In a drone's body, a flat side wall meets the lower shell edge to edge; both are 1.2 mm ASA. This part backs that seam from inside on each side of the aircraft, which makes 100 a year. Lengths run aft from the front cross frame and heights from the seam. The seam is free up to a wing-root cable opening at 387 mm. Another frame, at 216 to 222 mm, leaves a pocket that reaches 13.5 mm above the seam. Switch nuts lie against the starboard wall: one 24 mm across flats at 119 mm, 19 mm up, and one 18 mm across flats at 22 mm, 18 mm up. The port wall has only the larger. The walls lean 1.5° from upright, and the joint sees outdoor heat and light handling loads.

The strip is of the same 1.2 mm ASA as the walls, so all three grow alike and take the same glue. It is flat, so laser cutting does the whole job without a tool.

It is 26 mm high, which laps each wall by 13 mm and passes the second frame's pocket with 0.5 mm to spare. At 386 mm long it stops just short of the front frame and the cable opening. The lean of the walls changes the gap by only 13 × 0.026 = 0.34 mm, which the glue fills.

Round cut-outs of 31 and 24 mm clear the corners of the nuts by about 1.6 mm. At the larger one 3.5 mm of lap is left above the seam. The port side does not need the smaller cut-out, but one shape then serves both sides.

CAD program (CadQuery, mm):

```python
"""Seam strip. Runs from the hood frame to the wing's root, and passes under the nuts of the switches; x runs aft, y up from the seam.
x = 0 lies 357 aft of the hood frame, which is the front cross frame that lengths are measured from."""

import cadquery as cq

POD_WALL = 1.2
Z_SPLIT = 285
SPAR_Y = 110
SPAR_Z = 295
SPAR = 45
SPAR_TOP = SPAR_Z + SPAR / 2
REAR_Y = 265
REAR_Z = 293
REAR_D = 20
SEAM_Z = (-13, 13)
POWER_WAY = 52
SIGNAL_WAY = 180
FRAME_Y = {"nose": -769, "bay": -582, "hood": -357, "tank": -135}  # aft faces
ARMING_AT = (-238, 304)
KILL_AT = (-335, 303)

SPAR_NOTCH = (SPAR_Y, SPAR + 1, Z_SPLIT - SPAR_Z + SPAR / 2 + 0.5)
RIM_NOTCHES = {
    "boom top": [(POWER_WAY, 44, 22), (SPAR_Y, SPAR + 1, SPAR_TOP - Z_SPLIT + 0.5), (SIGNAL_WAY, 42, 22), (REAR_Y, REAR_D + 2, REAR_Z - Z_SPLIT + 10.5)],
    "boom pan": [SPAR_NOTCH, (REAR_Y, REAR_D + 2, 2.5)],
    "pod pan": [SPAR_NOTCH],
}

front, end, (low, high) = FRAME_Y["hood"] + 0.3, POWER_WAY - RIM_NOTCHES["boom top"][0][1] / 2 - 0.5, SEAM_Z

result = (
    cq.Workplane("XY")
    .center((front + end) / 2, (low + high) / 2)
    .rect(end - front, high - low)
    .extrude(POD_WALL)
    .edges("|Z")
    .fillet(2)
)

for (y, z), d in ((ARMING_AT, 31), (KILL_AT, 24)):
    nut = cq.Workplane("XY").moveTo(y, z - Z_SPLIT).circle(d / 2).extrude(POD_WALL)
    result = result.cut(nut)
```
